A hand-turned rotary table is locked by a screw that pushes a small pad into a groove round the table's boss. The pad must hold the table and also draw it down on its seat.

Distances are from the table's axis and down from its seat.

- Groove: in an iron boss of 20 mm radius. The floor is at 17.5 mm radius. The upper wall is 3 mm down. The lower wall slopes at 45 degrees, from 5.5 mm down at the floor to 8 mm down at the boss's surface.
- Guide: a 5 mm radial hole, 6 mm down. Further out it becomes an M6 thread, and the pad goes in through that.
- Screw: a 4.5 mm nose with a flat face 3.9 mm across, 36 mm from the axis when tight. It turns against the pad and pushes with up to 1,670 N.
- The pad must not score the groove, which has to run freely when unlocked.
- Slideway oil and some fine swarf.
- 1,500 a year.

To pull the table down, the pad has to bear on the groove's sloping lower wall and on nothing else. Its tip is therefore bevelled at 45 degrees over its lower half. Pushed inwards, the bevel rides on the slope and forces the boss downwards. The flat half of the tip stops 0.5 mm short of the groove's floor, so the floor never takes the push.

The pad is 4.9 mm in diameter, so it slides in the 5 mm hole and passes the core of the M6 thread. At 18 mm long it reaches from the groove to the screw's nose.

It is turned from brass bar, and the bevel and a screwdriver slot are cut afterwards. Brass is softer than the iron boss, so the cheap pad wears before the groove does. The pad is separate from the screw: its bevel lies against the slope and keeps it from turning, while the screw rubs on its flat outer end.

The round hole doesn't set the bevel downwards when the pad goes in through the thread. Upside down, its flat half lands on the boss's surface, 2 mm short of its place, and the screw then locks the table without drawing it down. Its outer end therefore has a screwdriver slot 0.5 mm wide and 0.8 mm deep, parallel to the bevel's upper edge, so that the fitter can turn the pad until it drops in the last 2 mm. The slot leaves 10 of the 11.9 mm² under the screw's nose, so the 1,670 N presses there with 167 MPa, which half-hard brass bears.

CAD program (CadQuery, mm):

```python
"""Lock pad.

The origin is on the pad's axis at its inner end, in the groove.
+Z points outwards from the table's axis, and +X points down.
"""

import cadquery as cq

PAD_D = 4.9
PAD_L = 18
SLOT_W = 0.5
SLOT_DEPTH = 0.8

pad = (
    cq.Workplane("XY")
    .circle(PAD_D / 2)
    .extrude(PAD_L)
    .faces(">Z")
    .edges()
    .chamfer(0.3)
)

# 45 degree bevel across the lower half (+X) of the inner end
slope = (
    cq.Workplane("XZ")
    .polyline([(0, 0), (PAD_D, 0), (PAD_D, PAD_D)])
    .close()
    .extrude(PAD_D, both=True)
)

# Screwdriver slot across the outer end, parallel to the bevel's upper edge
slot = (
    cq.Workplane("XY")
    .workplane(offset=PAD_L - SLOT_DEPTH)
    .rect(SLOT_W, 2 * PAD_D)
    .extrude(2 * SLOT_DEPTH)
)

result = pad.cut(slope).cut(slot)
```
